This ring joins a palletizing robot's fixed base to its waist reducer. Heights are from the floor. Angles run anticlockwise from the robot's rear, seen from above.

- Base: flat top at 203, 400 bore 8 deep, 18 M12 threads on a 468 circle, the first at 0°, and a 10 mm dowel at radius 217 and 10°.
- Reducer, fixed side: 280 across, face at 246, 15 M16 threads on a 224 circle, open downward. They stand 16° apart in three groups of five, with the groups' middles at 0°, 120° and 240°. A 10 mm dowel is on the same circle at 60°.
- Reducer, turning case: 368 across, from 260 up. A stop dog turns with it, from 262 up and out to radius 205. The turret's skirt begins at 303. An 8 mm gauge pin comes down through a lug on it, at radius 238 and 50°, to set the waist's zero.
- Cable tube: 86 across, through the middle. Its 130 flange lies against a face at 220, with four M6 screws on a 110 circle.
- Stop shoe: 36 wide, slides on a floor at 245, mean radius 189, over an 85° arc whose middle is at 340°. Its pads stand from 262 up and reach out to radius 206.5. It pushes 40 kN at either end.

Overturning moment is 20 kN m. Old grease arrives at radius 80 and must get out to where a fitter can reach it. Dusty hall, 200 a year.

The ring must be stiff, hold several round fits true to each other and fit into the 100 mm between base and skirt. I cast it in ductile iron, upside down with a core for its hollow, and mill both sides.

The floor under the reducer is 26 thick and open from below, so all 15 screws can be driven. Each sees 2 × 20 / (15 × 0.112) = 24 kN, well within an M16. A 399.8 spigot, 5 long, centres the ring in the base.

The wall stands at 208 inside radius at its foot and 210 at its top, 3 clear of the stop dog and, at the height where they pass, just under 2 clear of the shoe's pads. That is too little for the pads, since the wall is left as cast and can be 1 or 2 out. It must be milled to 210 from 261 up, which gives them 3.5 and leaves its top as thick as drawn. Eighteen scallops in its outside give the M12 screws room for their heads and a driver, while the wall between them stays full.

The shoe's track is milled 8 deep. Its end takes 40,000 / (36 × 8) = 140 MPa, and 28 of iron remains below. Grease drops through a 12 mm hole into a passage drilled in from the flank, closed by a taper plug.

CAD program (build123d, mm):

```python
"""Base ring."""

import functools
import math
from dataclasses import dataclass, field
from build123d import *

STOCK = 3
SPIGOT_PLAY = 0.2
PITCH = {3: 0.5, 4: 0.7, 5: 0.8, 6: 1, 8: 1.25, 10: 1.5, 12: 1.75, 16: 2}
TAP_DRILL = {3: 2.5, 4: 3.3, 5: 4.2, 6: 5, 8: 6.8, 10: 8.5, 12: 10.2, 16: 14}
CLEARANCE = {3: 3.4, 4: 4.5, 5: 5.5, 6: 6.6, 8: 9, 10: 11, 12: 13.5, 16: 17.5}
SUNK_HEAD = {6: 13.44, 10: 22.4}
TAPER_PLUGS = {10: (1, 8, 5), 16: (1.5, 10, 8)}  # DIN 906: pitch, length and key
DOWEL = (10, 30)
ZERO_PIN = 8
CENTRE = [(0, 0)]


def polar(radius, angle, about=(0, 0)):
    return (about[0] + radius * math.cos(math.radians(angle)), about[1] + radius * math.sin(math.radians(angle)))


def circle_of(count, radius, first=0, about=(0, 0)):
    return [polar(radius, first + 360 * k / count, about) for k in range(count)]


def groups_of(count, first, pattern):
    """A group of (radius, angle) holes, repeated round the axis."""
    return [polar(r, first + a + 360 * k / count) for k in range(count) for r, a in pattern]


def corners_of(x, y, about=(0, 0)):
    return [(about[0] + i * x, about[1] + j * y) for i, j in ((1, 1), (-1, 1), (-1, -1), (1, -1))]


CONE_TOP = 257
BASE_TOP = 203
BASE_BORE = 400
RING_TOP, RING_R = 300, 250
RING_INNER, RING_FLOOR, RING_DOWEL = 208, (220, 246), [polar(217, 10)]
DRAIN_R, DRAIN_ANGLE = 80, 70  # the grease of J1, the waist reducer, leaves under it and through the ring's flank
SCALLOP_R, SCALLOP_AT, SCALLOP_FLOOR = 25, 243, 228
RING_SCREWS = circle_of(18, 234)
DOG_ANGLE, DOG_SCREW_ANGLE = 160, 15  # the stop dog's middle with the waist at zero; its screws, and the middle of the pad it meets, lie that far to each side
ZERO_LUG_R = 238
ZERO_LUG_ANGLE = 50
J1_CARRIER_R = 140
J1_CARRIER_SCREWS, J1_DOWEL = groups_of(3, 0, [(112, a) for a in (-32, -16, 0, 16, 32)]), [polar(112, 60)]
TUBE_D = 86
TUBE_SCREWS = circle_of(4, 55, 45)
WAIST_LIMIT, OVERRUN = 180, 1.5
TRAIL_FOOT = (36, 14, 14)
TRACK_R, TRACK_FLOOR, TRACK_PLAY, TRACK_ANGLE = 189, 245, 0.6, DOG_ANGLE + 180
WAIST_PAD_ANGLE = 12
TRAIL = WAIST_LIMIT + OVERRUN - (180 - DOG_SCREW_ANGLE - WAIST_PAD_ANGLE)  # the stop's travel to each side
PILOT_DEPTH = 4  # of the carrier, the reducer's fixed side, in this ring


@dataclass
class Seat:
    """A round face, recess or bore from top down to floor. core: the diameter that is already open. boss: the core stands as a spigot."""
    d: float
    floor: float
    top: float
    at: list = field(default_factory=lambda: CENTRE)
    core: float = 0
    lead: float = 0  # lead-in chamfer; a seat that has one is a fit
    boss: bool = False
    note: str = "face"


@dataclass
class Flat:
    """A rectangle with the cutter's round corners, faced from top down to floor; rim: it is open in the middle."""
    size: tuple
    floor: float
    top: float
    at: list = field(default_factory=lambda: CENTRE)
    note: str = "pad"
    rim: bool = False


@dataclass
class Slots:
    """Curved pockets on a circle about the origin, each sweeping so many degrees to both sides of its angle; reach: of a cutter of their own."""
    width: float
    floor: float
    top: float
    radius: float
    angles: tuple
    sweep: float
    note: str = "screw pockets"
    reach: float = 0
    at = CENTRE


@dataclass
class Groove:
    """For a circlip, in a bore that is already finished."""
    d: float
    floor: float
    top: float
    at: list = field(default_factory=lambda: CENTRE)


@dataclass
class Holes:
    """Drilled to full diameter for depth; tap is the thread and thread its length; sink is a countersink's diameter."""
    d: float
    top: float
    depth: float
    at: list
    tap: float = 0
    thread: float = 0
    pitch: float = 0
    sink: float = 0
    ream: bool = False
    point: float = 140


@dataclass
class Side:
    name: str
    plane: Plane
    cuts: list


def tapped(m, top, thread, at, pitch=0):
    return Holes(m - pitch if pitch else TAP_DRILL[m], top, thread + 2 * (pitch or PITCH[m]), at, m, thread, pitch or PITCH[m])


def through(m, top, length, at, sunk=False):
    return Holes(CLEARANCE[m], top, length + 1, at, sink=SUNK_HEAD[m] if sunk else 0)


def doweled(top, depth, at, d=DOWEL[0]):
    return Holes(d, top, depth, at, ream=True)


def plugged(m, top, depth, at):
    """A passage whose mouth takes a taper plug."""
    return Holes(m - TAPER_PLUGS[m][0], top, depth, at, m, min(TAPER_PLUGS[m][1] + 4, depth), TAPER_PLUGS[m][0], point=118)


def radial(angle, about=(0, 0)):
    """A side that faces outward from the z axis; its y is the piece's z."""
    return Plane((*about, 0), (*polar(1, angle + 90), 0), (*polar(1, angle), 0))


UP, DOWN = Plane.XY, Plane((0, 0, 0), (1, 0, 0), (0, 0, -1))


def flipped(points):
    """The same places, seen from the other side."""
    return [(x, -y) for x, y in points]


def rod_of(d, z0, z1, at=(0, 0)):
    return Solid.make_cylinder(d / 2, z1 - z0, Plane((*at, z0)))


def cone_of(d0, d1, z0, z1, at=(0, 0)):
    return Solid.make_cone(d0 / 2, d1 / 2, z1 - z0, Plane((*at, z0)))


def spun(points):
    """A solid of revolution about z, from (radius, z) corners."""
    return Solid.revolve(Face(Wire.make_polygon([(r, 0, z) for r, z in points])), 360, Axis.Z)


def cutter(cut):
    """What one feature takes away at the origin."""
    if isinstance(cut, Flat):
        return prism(oblong(*cut.size, 10), cut.floor, cut.top + 1)
    if isinstance(cut, Slots):
        return Compound([prism(SlotArc(CenterArc((0, 0), cut.radius, angle - cut.sweep, 2 * cut.sweep), cut.width).face(), cut.floor, cut.top + 1)
                         for angle in cut.angles])
    if isinstance(cut, Groove):
        return rod_of(cut.d, cut.floor, cut.top)
    r, above = cut.d / 2, cut.top + 0.5
    if isinstance(cut, Seat):
        inner = cut.core / 2 if cut.boss else 0
        mouth = [(r, cut.top - cut.lead), (r + cut.lead + 0.5, above)] if cut.lead else [(r, above)]
        return spun([(inner, cut.floor), (r, cut.floor), *mouth, (inner, above)])
    bottom, wall = cut.top - cut.depth, [(r, above)]
    if cut.tap:
        wall = [(r, cut.top - cut.thread), (cut.tap / 2, cut.top - cut.thread), (cut.tap / 2, above)]
    if cut.sink:
        wall = [(r, cut.top - cut.sink / 2 + r), (cut.sink / 2 + 0.5, above)]
    if cut.ream:  # the reamer stops short of the drill's point
        wall, r = [(r - 0.15, bottom + 0.5), (r, bottom + 0.5), (r, above)], r - 0.15
    return spun([(0, bottom - r / math.tan(math.radians(cut.point / 2))), (r, bottom), *wall, (0, above)])


def outline(*corners):
    """A face through (x, y) or (x, y, radius) corners; a negative radius is a chamfer."""
    with BuildSketch() as sketch:
        with BuildLine():
            Polyline(*[c[:2] for c in corners], close=True)
        make_face()
        for x, y, radius in (c for c in corners if len(c) > 2):
            (fillet if radius > 0 else chamfer)(sketch.vertices().sort_by_distance((x, y, 0))[0], abs(radius))
    face = sketch.face()
    return face if face.normal_at().Z > 0 else -face


def oblong(length, width, radius, at=(0, 0)):
    return outline(*[(*c, radius) for c in corners_of(length / 2, width / 2, at)])


def prism(face, z0, z1, plane=Plane.XY):
    return Solid.extrude(face.moved(Pos(0, 0, z0)), (0, 0, z1 - z0)).moved(plane.location)


def revolved(*corners, at=(0, 0)):
    """A body about z through (radius, z) or (radius, z, corner radius)."""
    return Solid.revolve(outline(*corners).moved(Plane.XZ.location), 360, Axis.Z).moved(Pos(*at))


@functools.cache
def base_ring_casting():
    under, floor = RING_FLOOR[0] - STOCK, RING_FLOOR[1] + PILOT_DEPTH + STOCK
    spigot = BASE_TOP - 5
    with BuildPart() as casting:
        add(revolved((38, under), (BASE_BORE / 2 - 16, under, 6), (BASE_BORE / 2 - 13, spigot - STOCK), (CONE_TOP, spigot - STOCK), (RING_R, RING_TOP, 5),
                     (RING_INNER + 2, RING_TOP, 3), (RING_INNER, floor, 8), (40, floor)))
        add([cone_of(2 * SCALLOP_R - 3, 2 * SCALLOP_R + 2, SCALLOP_FLOOR, RING_TOP + 1, spot) for spot in circle_of(len(RING_SCREWS), SCALLOP_AT)],
            mode=Mode.SUBTRACT)
    return casting.part


DRAIN_Z, DRAIN_MOUTH = sum(RING_FLOOR) / 2, CONE_TOP - 2
BASE_RING_SIDES = [
    Side("underside", DOWN, [Seat(2 * CONE_TOP + 6, 5 - BASE_TOP, 5 + STOCK - BASE_TOP, core=BASE_BORE - 32),
                             Seat(2 * CONE_TOP + 6, -BASE_TOP, 5 - BASE_TOP, core=BASE_BORE - SPIGOT_PLAY, boss=True, note="face and spigot"),
                             doweled(-BASE_TOP, 17, flipped(RING_DOWEL))]),
    Side("top", UP, [Seat(2 * J1_CARRIER_R + 40, RING_FLOOR[1] + PILOT_DEPTH, RING_FLOOR[1] + PILOT_DEPTH + STOCK, core=76),
                     Seat(2 * J1_CARRIER_R, RING_FLOOR[1], RING_FLOOR[1] + PILOT_DEPTH, core=76, lead=1, note="seat of the carrier"),
                     Seat(TUBE_D, RING_FLOOR[0] - STOCK - 1, RING_FLOOR[1], core=76, lead=0.5, note="bore for the cable tube"),
                     Seat(20, BASE_TOP + 13, SCALLOP_FLOOR, RING_SCREWS, note="counterbores"), through(12, BASE_TOP + 13, 13, RING_SCREWS),
                     Slots(TRAIL_FOOT[0] + TRACK_PLAY, TRACK_FLOOR, TRACK_FLOOR + TRAIL_FOOT[2] + 2, TRACK_R, (TRACK_ANGLE,), TRAIL_FOOT[1] + TRAIL,
                           "track for the trailing stop", RING_TOP - TRACK_FLOOR + 7),
                     through(16, RING_FLOOR[1], RING_FLOOR[1] - RING_FLOOR[0], J1_CARRIER_SCREWS), doweled(RING_FLOOR[1], 17, J1_DOWEL),
                     doweled(RING_TOP, 16, [polar(ZERO_LUG_R, ZERO_LUG_ANGLE)], ZERO_PIN), Holes(12, RING_FLOOR[1], 15, [polar(DRAIN_R, DRAIN_ANGLE)])]),
    Side("floor's underside", DOWN, [Seat(256, -RING_FLOOR[0], STOCK - RING_FLOOR[0], core=TUBE_D, note="face for the screws and the cable tube"),
                                     Seat(TUBE_D, -RING_FLOOR[0] - 2, -RING_FLOOR[0], core=TUBE_D, lead=1.5), tapped(6, -RING_FLOOR[0], 14, TUBE_SCREWS)]),
    Side("drain", radial(DRAIN_ANGLE), [plugged(16, DRAIN_MOUTH, DRAIN_MOUTH - DRAIN_R + 8, [(0, DRAIN_Z)])])]
blank = base_ring_casting()
sides = BASE_RING_SIDES

tools = [[tool.moved(side.plane.location * Pos(*spot)) for cut in side.cuts for tool in cutter(cut).solids() for spot in cut.at] for side in sides]
with BuildPart() as piece:
    add(blank)
    for of_one_side in tools:
        add(of_one_side, mode=Mode.SUBTRACT)

result = piece.part
```
